The foot of a robot's turning column, between column and slewing ring. Datum: turning axis and underside, angles from +x.

- Below: the ring's outer race, Ø564, with 24 M12 threads on Ø520 from 0° and two Ø8 pins, 10 mm proud, at 7.5° and 187.5°.
- Below, inside it: a gear wheel, tip Ø236, bore Ø80 for leads, held by ten M10 screws from below on Ø150 from 0° and two Ø8 pins at 18° and 198°.
- Above: the welded column, x -115 to 175, y ±160, and a bar on two M6 screws at (208.5, ±70).
- A stop block hangs 335 to 415 mm out at 100° and takes up to about 30 kN sideways.
- The fixed race's screws on Ø440, heads Ø18, must be checked in place, and the gear teeth seen.
- Load: 4 kN m of tilt in work.
- 120 a year.

Everything here happens in one plane, so I use a disc of 20 mm S235, laser cut to the ring's Ø564. A tab at 100° runs out to 425 mm for the stop block. It is 200 mm wide at its root, because the 30 kN acts well outside the ring.

Welding the column on bends the plate, so its underside is ground afterwards to 19.5 mm, and the wheel's holes are made from that face.

The 24 ring screws are sunk 13 mm, which hides their heads and leaves 6.5 mm under them. The worst loaded one sees 4 x 4,000 / (24 x 0.52) = 1,280 N. One ring pin has a reamed hole, the other a slot pointing at it, so the pins' spacing can vary a little.

Two Ø22 ports on Ø440, both outside the column, let a key reach each fixed screw as the column turns. A Ø44 port at (0, -120) looks onto the teeth. Rims and counterbores are broken by 0.5 mm.

The model, in FreeCAD:

```python
"""Foot plate."""

import math

import FreeCAD as App
import Part
from FreeCAD import Vector

CLEARANCE = {3: 3.4, 4: 4.5, 5: 5.5, 6: 6.6, 8: 9, 10: 11, 12: 13.5}  # ISO 273 medium
COUNTERBORE = {5: (10, 6), 6: (11, 7), 8: (15, 9), 10: (18, 11), 12: (20, 13)}  # diameter and depth, for ISO 4762
EDGE_BREAK = 0.5  # chamfer of the cut edges that a hand meets
SEAT_STOCK = 0.5  # ground off a plate to make a flat seat
UP = Vector(0, 0, 1)
DOWN = Vector(0, 0, -1)


def polar(radius, angle):
    return radius * math.cos(math.radians(angle)), radius * math.sin(math.radians(angle))


def circle_of(pcd, count, z, start=0):
    return [Vector(*polar(pcd / 2, start + 360 * k / count), z) for k in range(count)]


CABLE_BORE = 80  # for the leads, through this plate and the wheel
RING_D = 564
RING_OUTER_PCD = 520
RING_OUTER_COUNT = 24
RING_INNER_PCD = 440
WHEEL_PCD = 150
WHEEL_SCREWS = 10
DOWEL_D, DOWEL_L, DOWEL_TIGHT = 8, 20, 7.98  # ISO 2338, and the hole that grips it
DOWEL_SLOT_ROOM, DOWEL_SLOT_PLAY = 2, 0.03  # over the dowel, along the slot and across it
DOG_ANGLE = 100
DOG_R = 375
DOG_W = 80
DOG_TAB_ROOT, DOG_TAB_TIP = 200, 64
FOOT_T = 20 - SEAT_STOCK
PORT_D, PORTS = 22, [Vector(*polar(RING_INNER_PCD / 2, a), 0) for a in (90, 180)]
GEAR_PORT_D, GEAR_PORT_AT = 44, Vector(0, -120, 0)  # inside the column, over the teeth
RAIL_X = 155
BLOCK_H = 45
CARRIAGE_X = RAIL_X + BLOCK_H
CARRIAGE_T = 17
CUFF_BAR_SCREWS = (-70, 70)
FOOT_RING_HOLES = circle_of(RING_OUTER_PCD, RING_OUTER_COUNT, FOOT_T)
FOOT_WHEEL_HOLES = circle_of(WHEEL_PCD, WHEEL_SCREWS, 0)
FOOT_RING_DOWELS = circle_of(RING_OUTER_PCD, 2, 0, 180 / RING_OUTER_COUNT)
FOOT_WHEEL_DOWELS = circle_of(WHEEL_PCD, 2, 0, 180 / WHEEL_SCREWS)
FOOT_CUFF_HOLES = [Vector(CARRIAGE_X + CARRIAGE_T / 2, y, 0) for y in CUFF_BAR_SCREWS]


def drill(at, diameter, depth, way=UP):
    """Cylinders to cut from the mouths of like holes; threads are plain, at the major diameter."""
    return [Part.makeCylinder(diameter / 2, depth, p, way) for p in at]


def dowel_slot(pair):
    """The slot for the second dowel of a pair."""
    first, second = pair
    r = (DOWEL_D + DOWEL_SLOT_PLAY) / 2
    end = (DOWEL_D + DOWEL_SLOT_ROOM) / 2
    x = end - r
    wire = Part.Wire([
        Part.LineSegment(Vector(-x, -r, 0), Vector(x, -r, 0)).toShape(),
        Part.Arc(Vector(x, -r, 0), Vector(end, 0, 0), Vector(x, r, 0)).toShape(),
        Part.LineSegment(Vector(x, r, 0), Vector(-x, r, 0)).toShape(),
        Part.Arc(Vector(-x, r, 0), Vector(-end, 0, 0), Vector(-x, -r, 0)).toShape(),
    ])
    slot = Part.Face(wire).extrude(UP * FOOT_T)
    slot.Placement = App.Placement(second, App.Rotation(Vector(1, 0, 0), first - second))
    return slot


def mouths(part, *diameters):
    """The edges of the holes of these sizes in a plate's top."""
    return [
        e for e in part.Edges
        if isinstance(e.Curve, Part.Circle)
        and abs(e.CenterOfMass.z - FOOT_T) < 1e-3
        and round(2 * e.Curve.Radius, 2) in diameters
    ]


# disc and tab, with the tab along x
root, tip = math.sqrt(RING_D**2 - DOG_TAB_ROOT**2) / 2, DOG_R + DOG_W / 2 + 10
a = Vector(root, -DOG_TAB_ROOT / 2, 0)
b = Vector(tip, -DOG_TAB_TIP / 2, 0)
c = Vector(tip, DOG_TAB_TIP / 2, 0)
d = Vector(root, DOG_TAB_ROOT / 2, 0)
outline = Part.Wire([
    Part.LineSegment(a, b).toShape(),
    Part.LineSegment(b, c).toShape(),
    Part.LineSegment(c, d).toShape(),
    Part.Arc(d, Vector(-RING_D / 2, 0, 0), a).toShape(),
])
plate = Part.Face(outline).extrude(UP * FOOT_T)

# round the tab's tip, then break the rim at the top and the bottom
corners = [e for e in plate.Edges if abs(e.CenterOfMass.z - FOOT_T / 2) < 1e-3 and abs(e.CenterOfMass.x - tip) < 1e-3]
plate = plate.makeFillet(10, corners)
rim = [e for e in plate.Edges if abs(e.CenterOfMass.z - FOOT_T / 2) > 1]
plate = plate.makeChamfer(EDGE_BREAK, rim)
plate = plate.rotated(Vector(0, 0, 0), UP, DOG_ANGLE)

# bore and ports
cuts = drill([Vector(0, 0, 0)], CABLE_BORE, FOOT_T)
cuts += drill(PORTS, PORT_D, FOOT_T)
cuts += drill([GEAR_PORT_AT], GEAR_PORT_D, FOOT_T)

# counterbored M12 holes for the ring
cuts += drill(FOOT_RING_HOLES, CLEARANCE[12], FOOT_T, DOWN)
cuts += drill(FOOT_RING_HOLES, *COUNTERBORE[12], DOWN)

# M10 threads for the wheel, M6 threads for the cuff bar
cuts += drill(FOOT_WHEEL_HOLES, 10, FOOT_T)
cuts += drill(FOOT_CUFF_HOLES, 6, FOOT_T)

# blind dowel holes for the wheel: the drill, then the reamer
cuts += drill(FOOT_WHEEL_DOWELS, round(DOWEL_TIGHT) - 0.25, DOWEL_L / 2 + 0.5)
cuts += drill(FOOT_WHEEL_DOWELS, DOWEL_TIGHT, DOWEL_L / 2)

# a hole and a slot for the ring's dowels
cuts += drill(FOOT_RING_DOWELS[:1], DOWEL_D, FOOT_T)
cuts.append(dowel_slot(FOOT_RING_DOWELS))

for tool in cuts:
    plate = plate.cut(tool)
plate = plate.removeSplitter()
plate = plate.makeChamfer(EDGE_BREAK, mouths(plate, CABLE_BORE, COUNTERBORE[12][0]))

result = plate
Part.show(result)
```
